Design the door of an outdoor control box that also serves as its operating panel.

- Datum: centre of the door opening, which is 456 wide and 356 high with a flat frame round it.
- Two lift-off hinges stand on the left, on an axis at x = -226.5, at heights of ±120. Their leaves are welded to the door's front.
- Behind the opening, a foam tape on a ledge seals against the door's back, and holds the shut door 0.5 mm in front of the frame.
- Two weld pins, 8 x 16, go on the door's back at x = ±150, y = 163. They stand 1 mm under the ledge's top edge, and keep the shut door from lifting off its hinges.
- Twelve 22 mm operating buttons: x = -130, -50, 30 and 110; y = 85, -10 and -105. One of them is an emergency stop, which may be struck with 100 N.
- A 22 mm cam lock at x = 196, y = -10.
- Operators wear gloves. Rain, vibration and slamming are normal.
- 60 a year.

The door is a flat plate, 450 x 350, which is 3 mm less all round than the opening, for paint, hinge play and the swing. It is cut by laser from 3 mm DC01, with corners of radius 3.

A folded door in 1.5 mm sheet would be lighter, but its middle, where the buttons are pressed, would bend up to eight times as much, since stiffness goes with the cube of thickness. The flat back also meets the foam tape evenly, and the hinge leaves weld straight onto the flat front, clear of the tape. At about 4 kg with its buttons it is still easy to lift off.

The thirteen holes are all 22.3 mm, so buttons and lock share one size. Their pitch of 80 by 95 leaves room for gloved fingers. The lock's hole keeps 18 mm of metal to the door's edge.

The model, in CadQuery:

```python
"""Door."""

import cadquery as cq

BOX_W = 500
BOX_H = 400
BOX_RIM = 22
DOOR_GAP = 3
DOOR_T = 3
DOOR_W, DOOR_H = BOX_W - 2 * (BOX_RIM + DOOR_GAP), BOX_H - 2 * (BOX_RIM + DOOR_GAP)
BUTTON_HOLE, BUTTON_PITCH, BUTTONS_AT = 22.3, (80, 95), (-10, -10)
LOCK_AT = (196, -10)

BUTTONS = [[(BUTTONS_AT[0] + (k - 1.5) * BUTTON_PITCH[0], BUTTONS_AT[1] + row * BUTTON_PITCH[1]) for k in range(4)] for row in (1, 0, -1)]
BUTTON_SPOTS = [spot for row in BUTTONS for spot in row]

door = (
    cq.Workplane("XY")
    .rect(DOOR_W, DOOR_H)
    .extrude(DOOR_T)
    .edges("|Z")
    .fillet(3)
    .faces(">Z")
    .workplane(origin=(0, 0, DOOR_T))
    .pushPoints(BUTTON_SPOTS + [LOCK_AT])
    .hole(BUTTON_HOLE)
)

result = door
```
